Needed 3,000 times a year, this stud holds the upper end of a counterbalance link out from the left side of a mill-drill's sliding head. The head offers an M10 tapped hole, 15 mm deep, in a flat iron face; measured from that face, the link moves in a plane from 55.8 to 59.8 mm and swings on a shoulder pin that must seat 55.6 mm out and has an M6 thread 11 mm long. The link presses with up to 240 N across the stud's axis, 58 mm from the face, always in much the same direction, and swarf and oil reach everything.

This is a short cantilever, and its weak place is the root. The link's force gives 240 N × 58 mm = 13.9 N·m there.

I saw it from 16 mm hexagon bar and leave the hexagon over the whole 55.6 mm. A spanner then fits anywhere without any flats being milled, and the end of the hexagon makes a broad shoulder against the iron.

Behind the shoulder a neck of 7.8 mm, 2.5 mm long, lets the thread end clear, so that the shoulder really seats. With the stud tight, the shoulder props it 8 mm from the axis and the neck takes 13.9/0.008 = 1.7 kN, or 36 MPa. Were it loose, the same moment would bend the neck at about 300 MPa, so it has to be screwed in hard.

The M10 end is 13 mm long. The outer end is tapped M6, 13 mm deep, for the pin's 11 mm thread. Free-cutting steel turns and taps easily.

The model, in CadQuery:

```python
"""Link stud."""

from math import cos, radians
import cadquery as cq

PITCH = {3: 0.5, 4: 0.7, 5: 0.8, 6: 1, 8: 1.25, 10: 1.5, 12: 1.75, 24: 3}
TAP_DRILL = {3: 2.5, 4: 3.3, 5: 4.2, 6: 5, 8: 6.8, 10: 8.5, 12: 10.2}
DRUM_L = 54
DRUM_FLOOR = 6
LINK_T = 4
ARM_Z = DRUM_L + DRUM_FLOOR
LINK_STUD_HEX = 16
LINK_STUD_THREAD = 13
PIN_SHOULDER = LINK_T + 0.4


def turn(points):
    """Revolves an outline of (radius, z)."""
    return cq.Workplane("XZ").polyline(points).close().revolve(360, (0, 0, 0), (0, 1, 0))


def drill(d, depth):
    """Blind holes that end in the drill's point."""
    return turn([(0, 0), (d / 2, 0), (d / 2, -depth), (0, -depth - 0.3 * d)])


def tap(size, depth):
    """Blind tapped holes, drilled two pitches deeper than the thread."""
    thread = cq.Workplane("XY").circle(size / 2).extrude(-depth)
    return thread.union(drill(TAP_DRILL[size], depth + 2 * PITCH[size]))


def shank(d, length):
    return [(d / 2, 0.1 * d - length), (0.4 * d, -length), (0, -length)]


length = ARM_Z - PIN_SHOULDER
stud = (
    turn([(0, 0), (3.9, 0), (3.9, -2.5), (5, -2.5), *shank(10, LINK_STUD_THREAD)])
    .union(cq.Workplane("XY").polygon(6, LINK_STUD_HEX / cos(radians(30))).extrude(length))
    .cut(tap(6, LINK_STUD_THREAD).translate((0, 0, length)))
)

result = stud
```
